An infrared sensor watches the fresh bead behind a print nozzle, and it needs a mount whose aim can be corrected by a few millimetres. All positions are from the bead.

- The sensor looks down at 45° from behind, with its lens 70 from the bead. Its body is 28 across and 38 long. It ends in a shoulder with an M18 x 1 thread, 18 long, and a 24 mm nut.
- It hangs from a plate of the head, whose free face is vertical, 61 behind the bead, and looks away from it. The plate's lower edge is 95 up.
- Two M4 threads in that face lie 107 up and 12 to either side.
- The sensor weighs 70 g; the head moves fast, so it mustn't shake loose.
- Carbon dust, warm air from the hot end.
- 25 a year.

The plate's face is vertical and the sensor's shoulder lies at 45°, so one strip with one 45° bend joins them. It is laser cut from 2 mm S235, bent to a 2 mm inside radius and zinc plated.

The shoulder sits 70 + 38 = 108 mm from the bead along the line of sight. That puts the bend 91.7 mm up, 3.3 mm below the plate's edge, and the sensor's body passes under the plate. The 18.2 mm hole for the thread lies 21.7 mm from the bend, and the sensor's 14 mm radius clears it.

The strip is 38 mm wide, 5 mm more than the sensor's body on each side.

Two upright slots of 9.5 x 4.5 take the M4 screws. They let the holder slide 2.7 mm up or down, which at 45° moves the measured spot by the same 2.7 mm along the bead.

The model, in CadQuery:

```python
"""Pyrometer holder. A bent strip on the free face of the head's plate.
The origin is the middle of the arm's flange face, and the bead lies at (286, 0, -185); Z is up, and X runs from the plate toward the bead."""

import math
import cadquery as cq

CHASSIS = (235, 130, 180)
END_THICK = 10
TOOL_X = 290
NOZZLE_TIP = -185
BEAD_AT, PYROMETER_LEAN, PYROMETER_FOCUS, PYROMETER = (TOOL_X - 4, 0, NOZZLE_TIP), 45, 70, (28, 38, 18)  # its body's diameter and length, and its M18 thread's length
PYROMETER_HOLDER, PYROMETER_HOLE, PYROMETER_SCREWS, PYROMETER_SLOT = (38, 2, 2), 18.2, ((-12, -78), (12, -78)), (9.5, 4.5)  # width, thickness and bend radius; the slots set the aim

lean = math.radians(PYROMETER_LEAN)
PYROMETER_SEAT = (
    cq.Workplane(cq.Plane(origin=BEAD_AT, xDir=(math.cos(lean), 0, math.sin(lean)), normal=(-math.sin(lean), 0, math.cos(lean))))
    .workplane(offset=PYROMETER_FOCUS + PYROMETER[1])
    .plane
)
HOLDER_X, HOLDER_TOP = CHASSIS[0] - END_THICK, PYROMETER_SCREWS[0][1] + PYROMETER_SLOT[0]
HOLDER_REACH = (HOLDER_X - PYROMETER_SEAT.origin.x) / PYROMETER_SEAT.xDir.x
HOLDER_KNEE, HOLDER_END = (PYROMETER_SEAT.toWorldCoords((x, 0, 0)) for x in (HOLDER_REACH, -PYROMETER[0] / 2))

width, thick, radius = PYROMETER_HOLDER
end, rise = HOLDER_END + PYROMETER_SEAT.zDir * thick, thick * math.tan(math.radians(90 - PYROMETER_LEAN) / 2)
outside, inside = (HOLDER_X, HOLDER_KNEE.z), (HOLDER_X - thick, HOLDER_KNEE.z + rise)

holder = (
    cq.Workplane("XZ")
    .polyline([(HOLDER_X, HOLDER_TOP), (HOLDER_X - thick, HOLDER_TOP), inside, (end.x, end.z), (HOLDER_END.x, HOLDER_END.z), outside])
    .close()
    .extrude(width / 2, both=True)
)
for corner, r in ((outside, radius + thick), (inside, radius)):
    holder = holder.edges(cq.selectors.NearestToPointSelector((corner[0], 0, corner[1]))).fillet(r)

slots = (
    cq.Workplane("YZ", origin=(HOLDER_X, 0, 0))
    .pushPoints(PYROMETER_SCREWS)
    .slot2D(*PYROMETER_SLOT, angle=90)
    .extrude(-thick)
)
bore = cq.Workplane(PYROMETER_SEAT).circle(PYROMETER_HOLE / 2).extrude(thick)

result = holder.cut(slots).cut(bore)
```
